A vaporizer of about 4 kg stands on four supports above an aluminium shelf that also carries a load cell and a pump. Design the support.

From the shelf's top face, the underside of the vaporizer's aluminium heating block is 245 mm up. The block has M6 threads, 11 mm deep, at 20 mm to each side and 38 mm before and behind its axis. The shelf is 4.76 mm thick, with 6.6 mm holes below those threads, and can be reached from beneath. An air heater 63 mm across hangs on the axis between the supports.

The block runs at 180 °C and the shelf at about 30 °C; no more than 2 W may come down each support. The machine is pushed over door sills. 480 a year.

Heat decides the material. A 12 mm rod of stainless 303 passes 16 W/mK × 113 mm² × 150 K / 245 mm = 1.1 W. Aluminium would pass about ten times as much. 303 also turns and threads easily from bright bar.

At 12 mm the rod clears the air heater by 5 mm. Its broad shoulder is clamped flat against the block, so knocks at a sill are taken there and not by the stud alone. That holds only if the stud is drawn up tight, and a rod that is round all along gives a spanner nothing to grip. So it has two flats, 10 mm across and 10 mm long, starting 25 mm above its foot, where they clear the lower thread's drilled hole, which ends 18.5 mm up.

The upper end is an M6 stud 9 mm long, which cannot bottom in an 11 mm thread. An undercut 1.6 mm wide behind the thread lets the shoulder seat fully. The lower end has an M6 thread 14 mm deep for a screw from below the shelf. The vaporizer can thus be assembled on its four legs at the bench and set down as one unit.

The model, in build123d:

```python
"""Standoff."""

import math
from build123d import *

PITCH = {3: 0.5, 4: 0.7, 5: 0.8, 6: 1, 8: 1.25, 12: 1.75}
RELIEF, RELIEF_DEPTH = 1.6, 0.7  # behind threads of pitch 1


def tan(degrees):
    return math.tan(math.radians(degrees))


BASE_TOP = 280
BLOCK_Z = 525
STANDOFF_D = 12
STANDOFF_L = BLOCK_Z - BASE_TOP
STANDOFF_STUD = 9
STANDOFF_THREAD = 14
FLATS, FLATS_L, FLATS_Z = 10, 10, 25  # for a spanner, above the lower thread's drilled hole


def rounded(corners):
    """A closed outline through corners (x, y) or (x, y, radius)."""
    with BuildSketch() as outline:
        with BuildLine():
            Polyline([corner[:2] for corner in corners], close=True)
        make_face()
        for x, y, *radius in corners:
            if radius and radius[0] > 0:
                fillet(outline.vertices().sort_by_distance((x, y, 0))[0], radius[0])
    face = outline.face()
    return face if face.normal_at().Z > 0 else -face


def turned(corners):
    """A solid of revolution about z, from corners (radius, z)."""
    with BuildPart() as solid:
        revolve(Plane.XZ * rounded(corners), Axis.Z)
    return solid.part


def blind_thread(d, depth):
    """What drill and tap take out below z = 0."""
    core, drilled = d - PITCH[d], depth + 3 * PITCH[d]
    return turned([(0, 0), (d / 2, 0), (d / 2, -depth), (core / 2, -depth), (core / 2, -drilled), (0, -drilled - core / 2 / tan(59))])


STUD_TIP, STUD_CORE_R = STANDOFF_L + STANDOFF_STUD, 6 / 2 - RELIEF_DEPTH
STUD_LEAD = [(STUD_CORE_R, STUD_TIP), (6 / 2, STUD_TIP - RELIEF_DEPTH)]

relief = [(6 / 2, STANDOFF_L + RELIEF), (STUD_CORE_R, STANDOFF_L + RELIEF), (STUD_CORE_R, STANDOFF_L)]
with BuildPart() as rod:
    add(turned([(0, STUD_TIP), *STUD_LEAD, *relief, (STANDOFF_D / 2, STANDOFF_L), (STANDOFF_D / 2, 0), (0, 0)]))
    add(blind_thread(6, STANDOFF_THREAD), rotation=(180, 0, 0), mode=Mode.SUBTRACT)
    with Locations([(0, way * (FLATS + STANDOFF_D) / 2, FLATS_Z) for way in (-1, 1)]):  # leaves the two flats
        Box(2 * STANDOFF_D, STANDOFF_D, FLATS_L, align=(Align.CENTER, Align.CENTER, Align.MIN), mode=Mode.SUBTRACT)

result = rod.part
```
